Design the skin of the cable compartment's door; separate caps close its top and bottom. Widths are from the centre line, heights from the floor, depths forward from the posts' face.

- Frame opening: 656 mm wide, 40 to 700 high. Posts reach to 400.
- Hinges: axis 392 left, 27 forward; 110° swing. Leaves 9 thick, on M5 screws 371 left, 18 above and below heights 75 and 643.
- Two 22 mm locks: 361 right, same heights.
- Live-line indicator: case 96 × 60 at height 340, M4 studs 55 either side.
- Window: the closed earthing blades' tips, at about 520 high, must be visible. A pane with a 309 × 145 clear field sits inside at height 547.
- Interlock catch: welded inside, 258 to 298 right, height 642.
- Loom strip for the door's wires and earth stud: 590 × 16, welded inside at height 270.

An arc may push with an estimated 0.3 bar. Condensation; IP4X wanted. 1,500 a year.

Hinges and locks want a flat seat 27 mm in front of the posts, so the door has a wing at each side at that depth. The middle, 604 mm wide, stands 18 mm further out, and the 9 mm hinge leaves stay behind its face.

One 2 mm DC01 sheet makes the skin, cut by laser and folded. Its six upright folds stiffen it over the full 700 mm height. At 768 mm wide it laps each post by 56.

An arc's pressure also gets between door and posts, out to the door's edges, so the push is 0.03 N/mm² × 768 × 700 mm = 16 kN, about 4 kN at each hinge and lock. Held only at its sides, 753 mm apart, the door must also carry 16 kN × (753 / 4 − 768 / 8) mm = 1.5 kN m across its middle, where upright folds don't help. The 2 mm caps, 40 mm deep, and the sheet have a section modulus of about 2,200 mm³ there. Alone they would be stressed to some 680 MPa, and DC01 yields at 280 at most: an arc would fold the door. So the caps' designer is asked for two cross ribs as well, of 6 mm S235 cut to the caps' outline, to be welded in centred on heights 113 and 678. They raise the section modulus to about 8,000 mm³ and bring the stress there to about 190 MPa, and S235 yields at 235. The skin has no holes at those heights, and the ribs clear the hinge screws and the locks' nuts.

The window is a 305 × 141 field of hexagons 21 mm across, not an open hole: the 4 mm bars between them back up the pane. Powder coating follows once caps, ribs, catch, pane seat and loom strip are welded on.

The door's edges end 3 mm from the frame, and a bare gap of that size would miss IP4X, which keeps out a 1 mm wire. So the frame's designer is asked for a foam strip 8 mm wide and 5 mm thick behind all four edges: 376 to 384 from the centre line on the posts, and at heights 10 to 18 and 702 to 710 across rails and posts. The shut door presses it to 3 mm, which closes the gap. The grooves where posts and rails meet need sealant under it. The model below is the skin alone. Ribs, strip and sealant must be settled before the door is made: without the ribs an arc folds it, and without strip and sealant IP4X isn't met.

CAD program (build123d, mm):

```python
"""Lower door."""

from build123d import *

def both(half, middle=0):
    return middle - half, middle + half


def grid(us, vs):
    return [(u, v) for u in us for v in vs]


X, Y, Z = Vector(1, 0, 0), Vector(0, 1, 0), Vector(0, 0, 1)
LEFT, RIGHT = SIDES = (-1, 1)
CUT = Mode.SUBTRACT
CLEAR = {3: 3.2, 4: 4.5, 5: 5.5, 6: 6.6, 8: 9, 10: 11, 12: 13.5, 16: 17.5}
T = 2
DOORS = {"upper door": (1594, 2212), "middle door": (792, 1572), "lower door": (10, 710)}
DOOR_HALF, WING_X, PANEL_X = 384, 320, 302
DOOR_BACK, WING, PANEL = -3, -27, -45
HINGES = {"upper door": (1650, 2123), "middle door": (853, 1173, 1493), "lower door": (75, 643)}
LOCKS = {door: HINGES[door] for door in ("upper door", "lower door")}
HINGE_X = -392
HINGE_BOLT = 18
HINGE_LEAF_BOLT = 21
LATCH_X = 361
DEVICE_HOLE = 22.5
WINDOW, WINDOW_Z = (305, 141), {"middle door": 1144, "lower door": 547}
COMB_COLUMNS, COMB_PITCH, COMB_FLATS = 15, (21.75, 25), 21
INDICATOR_AT = (0, 340)
INDICATOR_CASE = (96, 60)
INDICATOR_STUDS = grid(both(55), [0])


def across(axis, level=0):
    return Plane.YZ.offset(level) if axis == X else Plane.XZ.offset(-level) if axis == Y else Plane.XY.offset(level)


def rod(axis, span, d, centres=((0, 0),), mode=Mode.ADD):
    with BuildSketch(across(axis, span[0])) as section:
        with Locations(*centres):
            Circle(d / 2)
    extrude(section.sketch, span[1] - span[0], dir=axis, mode=mode)


def pad(axis, span, size, radius, centres=((0, 0),), mode=Mode.ADD):
    """Rounded rectangles, or slots where the radius is half the width."""
    with BuildSketch(across(axis, span[0])) as section:
        with Locations(*centres):
            if 2 * radius < min(size):
                RectangleRounded(*size, radius)
            else:
                SlotOverall(max(size), min(size), rotation=90 * (size[1] > size[0]))
    extrude(section.sketch, span[1] - span[0], dir=axis, mode=mode)


def outline(plane, corners):
    """A closed sketch through corners (u, v) or (u, v, radius)."""
    with BuildSketch(plane) as section:
        Polygon(*(corner[:2] for corner in corners), align=None)
        for u, v, radius in (corner for corner in corners if len(corner) == 3):
            fillet(section.vertices().sort_by_distance((u, v, 0))[0], radius)
    return section.sketch


def slab(axis, span, corners, mode=Mode.ADD):
    extrude(outline(across(axis, span[0]), corners), span[1] - span[0], dir=axis, mode=mode)


def bent(line, t, r):
    """The corners of a strip of thickness t about a centre line, with inside bend radius r."""
    points = [Vector(point) for point in line]
    normals = [Z.cross(b - a).normalized() for a, b in zip(points, points[1:])]
    faces = {side: [] for side in SIDES}
    for point, before, after in zip(points, normals[:1] + normals, normals + normals[-1:]):
        turn = before.cross(after).Z
        for side, face in faces.items():
            corner = point + (before + after) * (side * t / 2 / (1 + before.dot(after)))
            face.append((corner.X, corner.Y, r if turn * side > 0 else r + t) if abs(turn) > 1e-6 else (corner.X, corner.Y))
    return faces[LEFT] + faces[RIGHT][::-1]


def fold(axis, span, line, t=T, r=None):
    slab(axis, span, bent(line, t, r or t))


SKIN, WING_SKIN = (PANEL, PANEL + T), (WING, WING + T)


def around(centre, points):
    return [(centre[0] + u, centre[1] + v) for u, v in points]


def door_skin(door):
    half = [(DOOR_HALF - 1, DOOR_BACK), (DOOR_HALF - 1, WING + 1), (WING_X, WING + 1), (PANEL_X, PANEL + 1)]
    fold(Z, DOORS[door], [(-x, y) for x, y in half] + half[::-1])
    rod(Y, WING_SKIN, CLEAR[5], [(HINGE_X + HINGE_LEAF_BOLT, z) for level in HINGES[door] for z in both(HINGE_BOLT, level)], CUT)
    if door in LOCKS:
        rod(Y, WING_SKIN, DEVICE_HOLE, grid([LATCH_X], LOCKS[door]), CUT)
    if door in WINDOW_Z:
        with BuildSketch(across(Y, PANEL).shift_origin((0, PANEL, WINDOW_Z[door]))) as comb:
            columns = range(-(COMB_COLUMNS // 2), COMB_COLUMNS // 2 + 1)
            with Locations(*[(k * COMB_PITCH[0], (row + k % 2 / 2) * COMB_PITCH[1]) for k in columns for row in range(-3, 4 - k % 2)]):
                RegularPolygon(COMB_FLATS / 2, 6, major_radius=False)
            RectangleRounded(*WINDOW, 10, mode=Mode.INTERSECT)
        extrude(comb.sketch, T, dir=Y, mode=CUT)


def instrument_cutout(at, case, studs):
    pad(Y, SKIN, (case[0] + 1, case[1] + 1), 1, [at], CUT)
    rod(Y, SKIN, CLEAR[4], around(at, studs), CUT)


with BuildPart() as door:  # heights 110 to 116 and 675 to 681 stay free of holes, for the cross ribs
    door_skin("lower door")
    instrument_cutout(INDICATOR_AT, INDICATOR_CASE, INDICATOR_STUDS)

result = door.part
```
